Between the motor and the greased gears of a robot joint stands a wall, which also centres the front rotor bearing. It rests on a ledge in a housing bore of 91.6 H7; levels count forward from that ledge. The bearing is sealed, 37 mm across and 4 wide, and lies from −3.2 to 0.8; a wave washer pushes it forward with 23 N. Its 30 mm shaft runs on to 3.2 at 2,540 rpm, and the rotor's web turns with it behind the bearing, up to −3.6. Motor coils between 73.6 and 87.2 mm in diameter reach up to 1.8. The ring gear's end face stands at 3.3, and planets turn from 3.5 on. An O-ring of 1 mm cord must close the corner between housing, gear and this wall. Yearly need: 1,000.

The load is small and the fits matter, so this is turned from 6061. Its rim is 91.59 mm h6 in the 91.6 bore, which centres the bearing without a screw or dowel. For that, the bearing's own bore must be 37 H7 and turned in one clamping with the rim.

It is 3.2 mm thick at the rim, 0.1 short of the ring gear, which must seat on the housing's front face alone. That gap is what three lengths leave: the ledge lies 7.7 deep, and the gear's spigot takes 4.4 and this rim 3.2. General tolerances could use it up, so each of the three must be held to ±0.015; then at least 0.055 stays, and the gear never seats on the wall. A 1.3 mm chamfer on the front corner makes a triangular gland. The squeezed O-ring there seals three parts at once and presses the wall onto its ledge, with an estimated 200 N against the washer's 23.

A channel in the rear face clears the coils by 0.3 mm and leaves a 1.1 mm web. The bearing sits in a boss 41 mm across. Ahead of it the bore narrows to 30.3 mm: at 4 m/s a further lip seal would add heat, and this gap with the sealed bearing keeps the grease back.

The model, in build123d:

```python
"""Partition. z runs forward along the axis, and the housing's ledge, from which the brief counts, lies at z = 21.3. The rim centres the front rotor bearing. The O-ring in the big chamfer presses the partition onto the ledge, and bears on housing and ring gear too: it closes both the motor and the seam between housing and gear."""

from build123d import *

EDGE = 0.2
LEAD = 0.3  # lead-in chamfer
SLIP = 0.01  # least play of the rim in the housing bore
RUN_GAP = 0.3  # between pieces that turn past each other
CORNER_GLAND = 1.4
ROTOR_BEARING_D = 37
SLIM_W = 4
FRONT_BEARING_Z = 18.1
GEAR_PILOT_D = 91.6
COIL_ROOM_D = 88.4
BEARING_LIP_D = 33.8
PARTITION_Z, PARTITION_TOP_Z, PARTITION_WEB_Z, BOSS_D = 21.3, 24.5, 23.4, 41
PARTITION_PLAY = 0.1
CHANNEL_BORE = 56
GAP_SEAL_D = 30.3  # a narrow gap round the rotor, ahead of the sealed bearing


def corners(outline):
    """The (radius, z) points of an outline of (diameter, z) or (diameter, z, chamfer)."""
    plain, points = [Vector(p[0] / 2, p[1]) for p in outline], []
    for k, p in enumerate(outline):
        here, beside = plain[k], (plain[k - 1], plain[(k + 1) % len(plain)])
        points += [here + (q - here).normalized() * p[2] for q in beside] if len(p) > 2 else [here]
    return [(round(p.X, 4), round(p.Y, 4)) for p in points]


def half_section(outline):
    with BuildSketch(Plane.XZ) as sketch:
        with BuildLine():
            Polyline(corners(outline), close=True)
        make_face()
    return sketch.sketch


def ring_outline(bore, d, z0, z1, inside=None, outside=None):
    i, o = (inside,) if inside else (), (outside,) if outside else ()
    return [(bore, z0, *i), (d, z0, *o), (d, z1, *o), (bore, z1, *i)]


PARTITION_D, PARTITION_CHAMFER, FRONT_BEARING_TOP_Z = GEAR_PILOT_D - SLIP, CORNER_GLAND - PARTITION_PLAY, FRONT_BEARING_Z + SLIM_W
PARTITION = [
    (ROTOR_BEARING_D, FRONT_BEARING_Z, LEAD), (BOSS_D, FRONT_BEARING_Z, EDGE), (BOSS_D, PARTITION_Z), (PARTITION_D, PARTITION_Z, EDGE), (PARTITION_D, PARTITION_TOP_Z, PARTITION_CHAMFER),
    (GAP_SEAL_D, PARTITION_TOP_Z), (GAP_SEAL_D, FRONT_BEARING_TOP_Z + RUN_GAP, LEAD), (BEARING_LIP_D, FRONT_BEARING_TOP_Z + RUN_GAP), (BEARING_LIP_D, FRONT_BEARING_TOP_Z), (ROTOR_BEARING_D, FRONT_BEARING_TOP_Z),
]

with BuildPart() as partition:
    revolve(half_section(PARTITION), Axis.Z)
    revolve(half_section(ring_outline(CHANNEL_BORE, COIL_ROOM_D, PARTITION_Z, PARTITION_WEB_Z)), Axis.Z, mode=Mode.SUBTRACT)  # room for the coils

result = partition.part
```
